- Function: keep one end bay of a rover's solar deck from twisting. The deck is held against rolling at one cross rail only.
- Datum: the face of one cross rail; z toward the next rail, whose face is at z 497.5.
- Rails: 30 mm high. The deck's sheet is taped to the part's top, flush with them.
- End flanges: aluminium, 4 mm thick, one on each rail. Their M8 screws are 65 mm either side of centre, with 14 mm heads that must stay within reach.
- Load: 52 Nm of torque when a drone lands at the deck's edge.
- Allowed twist over this bay: 0.5°.
- Weight counts, as the deck sits high.
- Outdoors. Two in each rover, four a year.

A closed section is what resists twist, so this is a plain rectangular tube. Its height is 30 mm, flush with the rails. The screw heads leave 116 mm between them; a 100 mm width keeps 8 mm free on each side for a tool.

With a 1.5 mm wall the tube encloses 2,807 mm². Its torsion constant is 4 × 2,807² × 1.5 / 254 = 186,000 mm⁴. At 52 Nm it twists 0.3° over its length, within the limit, and the shear stress is only 6 MPa. A thicker wall would add weight for stiffness that nobody asked for.

The length is 497.5 less two 4 mm flanges: 489.5 mm. It is 6063-T6 stock, sawn square so that the flanges sit flat on the ends and can be welded all round. The welds on top are then ground flush, or they would lift the deck's sheet. There are no holes in the walls to weaken the closed section.

The part in FreeCAD (millimetres):

```python
"""End torque tube. z = 0 is the tube's own end, on the first flange: 4 mm from the rail's face."""

import FreeCAD as App
import Part
from FreeCAD import Vector

CRANK_X = -688
SPINE_REAR = -1608
SPINE_FRONT = 428
DECK_L = 2140
RAIL = 30
DECK_X = (SPINE_REAR + SPINE_FRONT) / 2
END_RAIL = (DECK_L - RAIL) / 2
CROSS_RAILS = (-END_RAIL, -END_RAIL / 2, CRANK_X - DECK_X, END_RAIL / 2, END_RAIL)
TORQUE_W = 100
TORQUE_WALL = 1.5
TORQUE_FLANGE = (156, 4)
TORQUE_LENGTHS = [b - a - RAIL - 2 * TORQUE_FLANGE[1] for a, b in zip(CROSS_RAILS, CROSS_RAILS[1:])]
bay = 0

length = TORQUE_LENGTHS[bay]
inner_w = TORQUE_W - 2 * TORQUE_WALL
inner_h = RAIL - 2 * TORQUE_WALL

outer = Part.makeBox(TORQUE_W, RAIL, length, Vector(-TORQUE_W / 2, -RAIL / 2, 0))
inner = Part.makeBox(inner_w, inner_h, length, Vector(-inner_w / 2, -inner_h / 2, 0))
tube = outer.cut(inner)

result = tube
Part.show(result)
```
